Each track of a 34 kN slope mower runs between two upright plates, 197 mm apart inside. Measured rearward from mid-track and up from the ground, a plate holds six roller axles by M16 bolts at -545 to 605 mm, 230 apart and 136 high. It also carries a level top plate, upper face at 283 and open 160 mm wide from -124 to 309 for the spring, and idler guide bars from -885 to -615, between 163 and 259 high. Three M12 guard bolts sit at -811, -755 and -699, 150 high. An outrigger is welded to each inner plate, on the face toward the hull: its front web from -245 to -232, 235 to 283 high, and behind that its floor, 235 to 245 high. A grease valve at (-222, 240) must be reachable. The sprocket, 366 mm across and centred at (845, 234), goes on sideways. The chain spring pushes 47 kN rearward into each pair at 284, and one roller may take a 28 kN side load. Stones and mud are constant; 320 plates a year.

Two laser-cut S355 plates, 12.7 mm thick, share one outline, 160 of each a year. Only the outer one has an access window to the grease valve. One plate for all four places would be simpler, but on the inner ones the window would lie where the outrigger is welded on: 22 of the front web's 48 mm and the first 55 mm of the floor's edge would meet no plate. So the inner plate has neither the window nor its two M8 holes. The program draws either plate: its result is the inner one, and `frame_side(outer=True)` gives the outer one.

The spring hardly loads it: 23.5 kN over the section at a roller hole, 165 × 12.7 mm, is 11 MPa. Side load sets the thickness. The axle ties both plates together, so each bends in an S over the 137 mm below the top plate: 14,000 × 137 / 2 over a 230 mm strip gives about 155 MPa. At the last roller the sprocket's cut-out leaves a strip of only 169 mm at the top plate, and 211 MPa. Over the rollers at -85 and 145 the top plate is open; if the plates' upper ends turn freely there, the 155 doubles to 310 MPa, close to S355's yield of 355.

The lower edge is 100 mm above the ground, and the nose rises to about 308 mm. At the rear a 190 mm radius leaves 7 mm round the sprocket as it goes on. The window, 90 by 28 mm, has 12 mm corners and a tapped M8 hole at each end for its cover. The guard holes are tapped too, since nobody can hold a nut inside.

The part in CadQuery (millimetres):

```python
"""Frame side."""

import math
import cadquery as cq

T13 = 12.7
CLEAR = {3: 3.4, 4: 4.5, 5: 5.5, 6: 6.6, 8: 9, 10: 11, 12: 13.5, 16: 17.5, 20: 22}
PITCH = 101.6
TEETH = 21
LINK_R = 24
PIN_Z = 62
SPROCKET_R = PITCH / 2 / math.sin(2 * math.pi / TEETH)
SPROCKET = (845, PIN_Z + SPROCKET_R)
ROLLER_D = 100
ROLLERS = [(-545 + 230 * k, PIN_Z + LINK_R + ROLLER_D / 2) for k in range(6)]
FRAME_TOP = 283
FRAME_SIDE = [(-885, 100), (770, 100), (720, FRAME_TOP), (-600, FRAME_TOP), (-680, 303), (-858, 308), (-885, 280)]
FRAME_CORNER_R = 20
GUARD_BOLTS, SPROCKET_ROOM = [(x, 150) for x in (-811, -755, -699)], 190

result = (
    cq.Workplane("XZ")
    .polyline(FRAME_SIDE)
    .close()
    .extrude(T13 / 2, both=True)
    # the two upper corners at the rear end
    .edges("|Y")
    .edges(cq.selectors.BoxSelector((-890, -1, 275), (-850, 1, 312)))
    .fillet(FRAME_CORNER_R)
    .faces("<Y")
    .workplane(origin=(0, 0, 0))
    .pushPoints([SPROCKET])
    .circle(SPROCKET_ROOM)
    .cutThruAll()
    .pushPoints(ROLLERS)
    .circle(CLEAR[16] / 2)
    .cutThruAll()
    .pushPoints(GUARD_BOLTS)
    .circle(12 / 2)
    .cutThruAll()
)
```
